This part braces the inside of a light, fast-moving aluminium bridge, an open-topped trough whose two side walls stand 236 mm apart on a flat base plate and carry a tool carriage on rails. From the base plate, the walls thicken inward above 160 mm, stop posts on the carriage sweep along the trough down to that same 160 mm, and motor leads run along its middle in a band 90 mm wide, from 75 to 105 mm up. The carriage can push the rails sideways with 900 N at 217 mm height; 100 are needed a year, and every gram is accelerated at 14 m/s².

The rib must tie both walls to the base, yet leave the middle free for leads and stay below 160 mm. It is a U-shaped plate, 236 mm wide and 155 mm high, so the posts pass 5 mm above it.

The opening starts 70 mm above the base, where it is 96 mm wide, and widens to 176 mm at the top. The 90 mm band of leads fits through it. The sloping sides leave 70 mm of metal at the root of each arm and 30 mm at its tip, as the bending falls off upward.

If one rib took the whole push at one wall, its 70 x 8 mm section, 147 mm below the rail, would see 132 N m: 132e3 / 6530 = 20 MPa. The 30 x 8 mm tip, 62 mm below the rail, would see only 56 N m but is the more highly stressed: 56e3 / 1200 = 47 MPa. So 8 mm of 6061-T6 is ample even where welding softens it to a yield of about 105 MPa. The alloy is that of a weldable aluminium bridge, and laser cutting gives the outline without tooling.

The part in CadQuery (millimetres):

```python
"""Bridge rib, drawn lying flat: y is the height above the base plate, z the thickness."""

import cadquery as cq

BRIDGE_W = 260
BRIDGE_T = 12
BRIDGE_WEB_T = 8
RIB_H = 155

half = BRIDGE_W / 2 - BRIDGE_T

result = (
    cq.Workplane("XY")
    .polyline([
        (-half, 0),
        (half, 0),
        (half, RIB_H),
        (half - 30, RIB_H),
        (half - 70, 70),
        (70 - half, 70),
        (30 - half, RIB_H),
        (-half, RIB_H),
    ])
    .close()
    .extrude(BRIDGE_WEB_T)
)
```
